Needed: a swivel between a thigh pad and the arm that presses it on the leg, in a suit worn for lifting.

Everything is measured from the arm's axis. The arm is a 16 mm aluminium tube that runs across the thigh. A 4 mm pin goes through it, square to the pad, and ends 14.5 mm from the axis on the side away from the thigh. The pad must tilt 20° each way with the leg, stop there, and not wander along the tube. Its shell has a flat back, at least 48 mm wide, with two M4 studs 38 mm apart, one above and one below the tube. They take nuts, which must be reached from the front.

The push is 230 N at most. Mud, rain, no grease. Two go on each suit, so 600 a year.

An ungreased swivel on an aluminium tube can be its own bearing if it is plastic. Acetal does that, and spread over 16 x 48 mm the push is only 0.3 MPa.

The block is a 24 mm barrel, 48 mm long, bored 16.2 mm for an easy fit. On the thigh side it spreads into a foot, 52 x 48 mm and 6 mm thick. The foot has 4.5 mm holes for the two studs, clear of the barrel, so a socket reaches the nuts.

The pin does both other jobs. It passes through a slot in the barrel's front wall, 4.3 mm wide along the tube, which keeps the pad in place. Across the tube the slot is 13 mm long: at the barrel's face, 12 mm from the axis, 2 × (12 tan 20° + 2 / cos 20°). So its ends stop the tilt at 20°.

At 600 a year it is milled from the barrel's side, and the long bore is drilled in a jig. That needs no mould.

The model, in OpenSCAD:

```openscad
// Pad block. The origin is on the arm's axis, at the pin; x points away from the thigh, y up, z along the arm.

$fn = 96;
eps = 0.01;

clear_4 = 4.5;
pad_range = [-20, 20];
pad_block = [48, 52, 24, 14, 12, 6];  // length, height, barrel, behind and before the tube, foot
pad_bore = 16.2;
pad_stud_y = 19;
pad_pin = [4, 22];
pad_slot_width = pad_pin[0] + 0.3;
pad_slot = 2 * (pad_block[4] * tan(pad_range[1]) + pad_pin[0] / 2 / cos(pad_range[1]));

length = pad_block[0];
height = pad_block[1];
barrel = pad_block[2];
behind = pad_block[3];
before = pad_block[4];
foot = pad_block[5];

module rounded_rectangle(x, y, r) {
    offset(r = r)
        square([x - 2 * r, y - 2 * r], center = true);
}

module slot(overall, width) {
    hull()
        for (side = [-1, 1])
            translate([side * (overall - width) / 2, 0])
                circle(d = width);
}

// Profile x runs along y, profile y along z, and the extrusion along x.
module along_x(start, amount) {
    translate([start, 0, 0])
        rotate([90, 0, 90])
            linear_extrude(height = amount)
                children();
}

difference() {
    union() {
        along_x(-behind, foot)
            difference() {
                rounded_rectangle(height, length, 5);
                for (side = [-1, 1])
                    translate([side * pad_stud_y, 0])
                        circle(d = clear_4);
            }
        along_x(-behind, behind + before)
            square([barrel, length], center = true);
    }
    cylinder(d = pad_bore, h = length + 2 * eps, center = true);
    along_x(0, before + eps)
        slot(pad_slot, pad_slot_width);
}
```
